- Carries a generator's field current, up to 4 A, whenever the regulator's thyristor is off.
- Blocks the 240 V line's 339 V peak. Surges are clamped at about 775 V.
- Datum: board top, in the plane of the heat sink's flat face. A tapped M3 hole in that face is 17.3 mm up.
- Two 1.1 mm board holes lie 2.7 mm in front of the face, 2.54 mm to each side of the screw. The board is 1.6 mm thick.
- The sink's channel is 16 mm wide. The sink must not become live.
- Resin covers the board to 5.5 mm, and no live lead may show above it.
- 60 °C air. One per regulator, 20,000 a year.

Surges reach 775 V, so I buy a 1000 V, 12 A rectifier. The TO-220 outline suits the M3 hole, and the version with an isolated flange keeps the sink dead without a loose insulating washer.

The moulded body is 10 mm wide and 9 mm high, and its front is 4.5 mm from the sink's face. It leaves 3 mm on each side in the channel.

With the screw at 17.3 mm, the body's foot comes 4.6 mm above the board. The resin therefore covers the foot by 0.9 mm, and both leads are wholly buried.

The two leads are 5.08 mm apart and run straight down, so they need no forming. Each is 0.8 x 0.5 mm, or 0.94 mm over its corners, and drops freely into a 1.1 mm hole. They end 1.6 mm below the board for soldering.

The model, in build123d:

```python
"""Diode. Body and leads of a TO-220 case, without its metal flange, which is drawn as a part of its own.

The origin is on the screw's axis at the heat sink's face, 17.3 mm above the board's top; +Y points away from the sink.
anode_lead adds a stepped middle lead for the thyristor, which has the same case; the diode has none.
"""

from build123d import *

UP = (Align.CENTER, Align.CENTER, Align.MIN)
LEAD_L = 3.2
SCREW_Z = 16.5
COLLAR_T = 0.8
CASE_W = 10
CASE_T = 4.5
CASE_H = 9
FLANGE_T = 1.3
CASE_FOOT = -12.7
CASE_PITCH = 2.54
CASE_LEAD_Y = 2.7
ANODE_STEP = 4
anode_lead = False

tip, knee = -SCREW_Z - COLLAR_T - LEAD_L, CASE_FOOT - 2
with BuildPart() as case:
    with Locations((0, (FLANGE_T + CASE_T) / 2, CASE_FOOT)):
        Box(CASE_W, CASE_T - FLANGE_T, CASE_H, align=UP)
    with Locations((-CASE_PITCH, CASE_LEAD_Y, tip), (CASE_PITCH, CASE_LEAD_Y, tip)):
        Box(0.8, 0.5, CASE_FOOT - tip, align=UP)
    if anode_lead:
        with BuildSketch(Plane.YZ):
            with BuildLine():
                front = CASE_LEAD_Y + ANODE_STEP
                FilletPolyline((CASE_LEAD_Y, CASE_FOOT), (CASE_LEAD_Y, knee), (front, knee), (front, tip), radius=1)
            trace(line_width=0.5)
        extrude(amount=0.4, both=True)

result = case.part
```
